A bench-top laboratory analyzer needs a wall round the front and both sides of its base, 300 a year, that hides drives and a mains supply, must not feed a flame, and takes knocks, wiping and splashes. With the origin at the middle of the plan on the bench (x right, y back, z up), a deck of 400 x 364 mm with front corners of R66 rests on the wall at z = 207 and has a tongue 3.1 mm inside its outline; a base plate fills z = 8 to 18 with its edge 3.7 mm inside the same outline, and a separate panel closes the back. The right side carries a 70 mm fan centred at y = -47, z = 121, with M2.5 screws on a 61.5 mm square, and at y = 123, z = 47 a snap-in rocker switch for a cut-out of 24 x 20 mm in a 3 mm panel.

300 a year won't repay a mould this large, so the wall is one strip of 3 mm flame-retardant ABS, cut flat and bent hot round the two R66 corners. The blank is about 1,067 x 199 mm. All openings are cut while it is flat.

3 mm suits the switch's catches. It also leaves 0.1 mm to the deck's tongue for cement and 0.7 mm to the base plate, so the shell can be lowered over a finished chassis. The wall runs from z = 8, level with the plate's underside, up to the deck.

The fan breathes through 96 holes of 3 mm on a 6 mm pitch. They give 680 mm² of open area, keep 3 mm of material between holes and are too small for a finger. Four 2.9 mm holes take the fan's screws, and the switch window is 24.2 x 20.2 mm. Paint covers the cut edges and the cemented seam.

The model, in CadQuery:

```python
"""Base shell."""

import math
import cadquery as cq

CLEAR = {2.5: 2.9, 3: 3.4, 4: 4.5}


def pair(x, *ys):
    """Places mirrored about x = 0."""
    return [(side * x, y) for y in ys for side in (-1, 1)]


WIDTH, DEPTH, SKIRT, DECK = 400, 364, 8, 215  # plan; heights over the bench
WALL, CORNER_R, DECK_R = 3, 66, 8
VENT, VENT_PITCH, VENT_D, VENT_ROWS = (-47, 121), 6, 3, (5, 8, 9, 10, 11, 10, 11, 10, 9, 8, 5)  # y, z
FAN_PITCH = 61.5
SWITCH, SWITCH_CUT = (123, 47), (24, 20)  # y, z


def right_wall(y, z):
    """The shell's right outer face at a place: x runs to the back, y up, z outward."""
    return cq.Workplane("YZ", origin=(WIDTH / 2, y, z))


def plan(inset):
    """The base's outline, so far inside the shell's outer face, from the skirt up to the seam."""
    return (
        cq.Workplane("XY", origin=(0, inset / 2, SKIRT))
        .rect(WIDTH - 2 * inset, DEPTH - inset)
        .extrude(SEAM - SKIRT)
        .edges("|Z and <Y")
        .fillet(CORNER_R - inset)
    )


VENT_HOLES = [((k - (n - 1) / 2) * VENT_PITCH, (row - len(VENT_ROWS) // 2) * VENT_PITCH * math.sqrt(3) / 2) for row, n in enumerate(VENT_ROWS) for k in range(n)]
FAN_HOLES = pair(FAN_PITCH / 2, -FAN_PITCH / 2, FAN_PITCH / 2)
SEAM = DECK - DECK_R
SWITCH_WINDOW = (SWITCH_CUT[0] + 0.2, SWITCH_CUT[1] + 0.2)

shell = (
    plan(0)
    .cut(plan(WALL))
    .copyWorkplane(right_wall(*VENT))
    .pushPoints(VENT_HOLES)
    .circle(VENT_D / 2)
    .cutBlind(-WALL)
    .copyWorkplane(right_wall(*VENT))
    .pushPoints(FAN_HOLES)
    .circle(CLEAR[2.5] / 2)
    .cutBlind(-WALL)
    .copyWorkplane(right_wall(*SWITCH))
    .rect(*SWITCH_WINDOW)
    .cutBlind(-WALL)
)

result = shell
```
